A hand-set damper in an exhaust pipe turns on a level shaft, and each end of the shaft needs a bearing in the pipe's wall. That makes two per machine, 24 a year.

Measured from the pipe's axis, the wall lies between radii of 100.1 and 101.6 mm. It is stainless sheet, and the bearing must stay fixed in it. The shaft is 11.5 mm across and carries a round blade of 194 mm, which must stay centred and clear of the wall. Blade, shaft and handle weigh about 0.8 kg.

On one side a flat lock tab is welded to the bearing's outer end, and needs room for the weld between itself and the pipe. The air carries solvent vapour at up to 250 Pa suction. The damper is moved a few times a year.

A bearing that moves a few times a year under some 5 N, half the weight and a little more on the handle's side, needs no bush. The pressure is 5 / (11.5 × 22) = 0.02 MPa. I saw it from 304 tube, 20 mm outside with a 12 mm bore, which welds to the stainless pipe and bears the vapour. There is nothing to machine.

The bore leaves 0.25 mm round the shaft, so a little distortion from welding won't seize it.

The length of 22 mm does two jobs. The inner end goes to 97.3 mm from the pipe's axis, 2.8 mm inside the wall. That is 0.3 mm from the blade's edge, so the pair of bosses keeps the blade centred without collars. The outer end then stands 17.7 mm off the pipe, which leaves room to weld on the lock tab.

The 4 mm wall gives both welds enough metal beside the bore.

The part in build123d (millimetres):

```python
"""Damper boss. Its inner end lies on z = 0, 97.3 mm from the pipe's axis, and z runs outward."""

from build123d import *

DAMPER_SHAFT = 12  # the bore; the shaft in it is 11.5 across
DAMPER_BOSS = (20, 22)
CUT = Mode.SUBTRACT


def ends(size):
    """A span as its two ends; a plain number is a length about zero."""
    return sorted(size) if isinstance(size, tuple) else (-size / 2, size / 2)


def rounds(d, span, at=((0, 0),), plane=Plane.XY, mode=Mode.ADD):
    """Circles on a plane, extruded over a span of its normal."""
    low, high = ends(span)
    with BuildSketch(plane.offset(low)) as circles:
        with Locations(*at):
            Circle(d / 2)
    extrude(circles.sketch, high - low, mode=mode)


def holes(d, span, at=((0, 0),), plane=Plane.XY):
    rounds(d, span, at, plane, CUT)


d = DAMPER_BOSS[0]
wall = (DAMPER_BOSS[0] - DAMPER_SHAFT) / 2
length = DAMPER_BOSS[1]

with BuildPart() as part:
    rounds(d, (0, length))
    holes(d - 2 * wall, (0, length))

result = part.part
```
